Eight of these lie side by side, 300 mm apart, on the sloping platform of a rice transplanter, 1,600 a year. Each carries two wet seedling mats, 280 mm wide, 580 mm long and 6 kg each, which slide down a 50° slope to be planted. Heights count from the top of the platform's cross rails, distances up the slope from the mats' lower end. Tapping screws, 4.8 mm thick with heads 4 mm high, can go into rails at 57 and 975 mm. Two feed belts, 96 mm wide and centred 66 mm to each side, rise to 5 mm over rollers at 125 and 400 mm; their outer radius is 31 mm. In one lane a 14 mm wide clutch ring, also of 31 mm radius, sits mid-lane on the lower roller. The part may start at 27 mm, and another tray overlaps it from 950 mm. Sun, water and mud reach it.

The mats must slide freely, stay in their lane and meet the belts. Polypropylene is slippery and doesn't mind water. Sun makes the plain grade brittle, so it must be a UV-stabilised one. At 1,600 a year a mould pays, and it forms floor, ribs and openings in one shot.

The floor is 3 mm thick and 299 mm wide, which leaves 1 mm between lanes. Two openings, 97 mm wide, let the belts stand 2 mm above the floor and grip the mat. A slot 17 mm wide clears the clutch ring. Only one lane needs it, but with it in all eight a single mould serves.

Side ribs, 33 mm above the floor, guide the mat with about 5 mm to spare on each side. Seven low ribs, 2 mm wide, carry it on narrow lines, so it doesn't stick to a flat wet floor. All ribs end by 944 mm, where the next tray lies flat on top. Three 6.5 mm holes take the screws: one at the foot, two at the top.

In a plain hole, the head of the foot screw would stand 4 mm above the floor, in the mats' way. That hole has a 90° countersink, 10.5 mm wide, and takes a countersunk 4.8 mm tapping screw, whose head lies flush. And the foot and top holes lie 918 mm apart. Polypropylene grows about 0.1 mm per metre and degree more than the aluminium platform, so 30 °C of warming shifts them by 2.8 mm. The countersunk head holds the foot in place, so round top holes would give only 0.85 mm each way, and then the tray would bow. The two top holes are slots, 6.5 mm wide and 12 mm long up the slope, which give 3.6 mm each way. Their screws are tightened only lightly, so that this tray can slide beneath the next one.

CAD program (build123d, mm):

```python
"""Lane."""

import math
from build123d import *

ADD = Mode.ADD
CUT = Mode.SUBTRACT
MOULD_WALL = 3
CAST_DRAFT = 2


def sin(a):
    return math.sin(math.radians(a))


def cos(a):
    return math.cos(math.radians(a))


def tan(a):
    return math.tan(math.radians(a))


def polar(r, a, centre=(0, 0)):
    return centre[0] + r * cos(a), centre[1] + r * sin(a)


def grid(xs, ys):
    return [(x, y) for x in xs for y in ys]


def both(v):
    return v, -v


def oblong(x0, x1, y0, y1, r):
    """The corner circles of a rounded rectangle."""
    return [(x1 - r, y0 + r, r), (x1 - r, y1 - r, r), (x0 + r, y1 - r, r), (x0 + r, y0 + r, r)]


TAPPING_CLEAR = 6.5
ROW_PITCH = 300
LANE_Y = (27, 1000)
RAIL_YS = (57, 480, 975)
ROLLER_YS = (125, 400)
BELT_XS = both(66)
BELT_WIDE = 96
LANE_SCREWS = [(0, RAIL_YS[0]), *grid(both(110), RAIL_YS[2:])]
FOOT_SINK = 10.5  # for a countersunk 4.8 mm tapping screw
SLOT_LONG = 12


def rounded(corners, radii, closed):
    """Lines and arcs through corner points."""
    points, edges, ends = [Vector(c) for c in corners], [], []
    for k, (p, r) in enumerate(zip(points, radii)):
        if not r or not closed and k in (0, len(points) - 1):
            ends.append((p, None, p))
            continue
        a, b = (points[k - 1] - p).normalized(), (points[(k + 1) % len(points)] - p).normalized()
        half = a.get_angle(b) / 2
        ends.append((p + a * (r / tan(half)), p + (a + b).normalized() * (r / sin(half) - r), p + b * (r / tan(half))))
    for k, (first, middle, last) in enumerate(ends):
        if middle is not None:
            edges.append(Edge.make_three_point_arc(first, middle, last))
        ahead = ends[(k + 1) % len(ends)][0]
        if (closed or k < len(ends) - 1) and (ahead - last).length > 1e-6:
            edges.append(Edge.make_line(last, ahead))
    return edges


def outline(corners, r=0):
    """A sketch through (x, y) or (x, y, radius) corners."""
    return Face(Wire(rounded([c[:2] for c in corners], [c[2] if len(c) > 2 else r for c in corners], True)))


def wrap(circles, grow=0):
    """The sketch that a band drawn round (x, y, r) circles encloses; they are listed counter-clockwise."""
    circles = [(x, y, r + grow) for x, y, r in circles]
    if len(circles) == 1:
        return Face(Wire.make_circle(circles[0][2], Plane(circles[0][:2])))
    pairs, edges = list(zip(circles, circles[1:] + circles[:1])), []
    ways = [math.degrees(math.atan2(b[1] - a[1], b[0] - a[0]) - math.acos((a[2] - b[2]) / math.dist(a[:2], b[:2]))) for a, b in pairs]
    for k, (a, b) in enumerate(pairs):
        middle = ways[k - 1] + (ways[k] - ways[k - 1]) % 360 / 2
        edges.append(Edge.make_three_point_arc(*[polar(a[2], w, a) for w in (ways[k - 1], middle, ways[k])]))
        edges.append(Edge.make_line(polar(a[2], ways[k], a), polar(b[2], ways[k], b)))
    return Face(Wire(edges))


def turn(profile, spots=((0, 0),), on=Plane.XY, mode=ADD):
    """Revolves (radius, z) corners about each spot."""
    solid = Solid.revolve(Plane.XZ * outline(profile), 360, Axis.Z)
    add([on.location * Pos(x, y) * solid for x, y in spots], mode=mode)


def rod(d, z0, z1, spots=((0, 0),), on=Plane.XY, mode=ADD):
    turn([(0, z0), (d / 2, z0), (d / 2, z1), (0, z1)], spots, on, mode)


def bore(d, z0, z1, spots=((0, 0),), on=Plane.XY):
    rod(d, z0, z1, spots, on, CUT)


def drafted(circles, z0, z1, draft=CAST_DRAFT, grow=0, on=Plane.XY, mode=ADD):
    """A wrap that has its size at z = 0 and narrows away from there."""
    loft([on.offset(z) * wrap(circles, grow - math.copysign(1, z1) * z * tan(draft)) for z in (z0, z1)], ruled=True, mode=mode)


half = ROW_PITCH / 2 - 0.5
with BuildPart() as part:
    drafted(oblong(-half, half, *LANE_Y, 1.5), 0, MOULD_WALL)
    for x in both(half - 3):
        drafted([(x, LANE_Y[0] + 4, 1.6), (x, LANE_Y[1] - 58, 1.6)], 1, 36, 0.7)
    for x in range(-108, 109, 36):
        drafted([(x, 450 if x else 170, 1), (x, LANE_Y[1] - 58, 1)], 1, 7, 1)
    for x in BELT_XS:
        drafted(oblong(x - BELT_WIDE / 2 - 0.5, x + BELT_WIDE / 2 + 0.5, ROLLER_YS[0] - 24, ROLLER_YS[1] + 24, 4), -1, MOULD_WALL + 1, -3, mode=CUT)
    drafted(oblong(-8.5, 8.5, ROLLER_YS[0] - 24, ROLLER_YS[0] + 24, 4), -1, MOULD_WALL + 1, -3, mode=CUT)
    bore(TAPPING_CLEAR, 0, MOULD_WALL, LANE_SCREWS[:1])
    turn([(0, MOULD_WALL - FOOT_SINK / 2), (FOOT_SINK / 2, MOULD_WALL), (0, MOULD_WALL)], LANE_SCREWS[:1], mode=CUT)  # 90° countersink
    for x, y in LANE_SCREWS[1:]:  # slots, so that the tray can grow up the slope
        drafted([(x, y + dy, TAPPING_CLEAR / 2) for dy in ((TAPPING_CLEAR - SLOT_LONG) / 2, (SLOT_LONG - TAPPING_CLEAR) / 2)], -1, MOULD_WALL + 1, -1, mode=CUT)

result = part.part
```
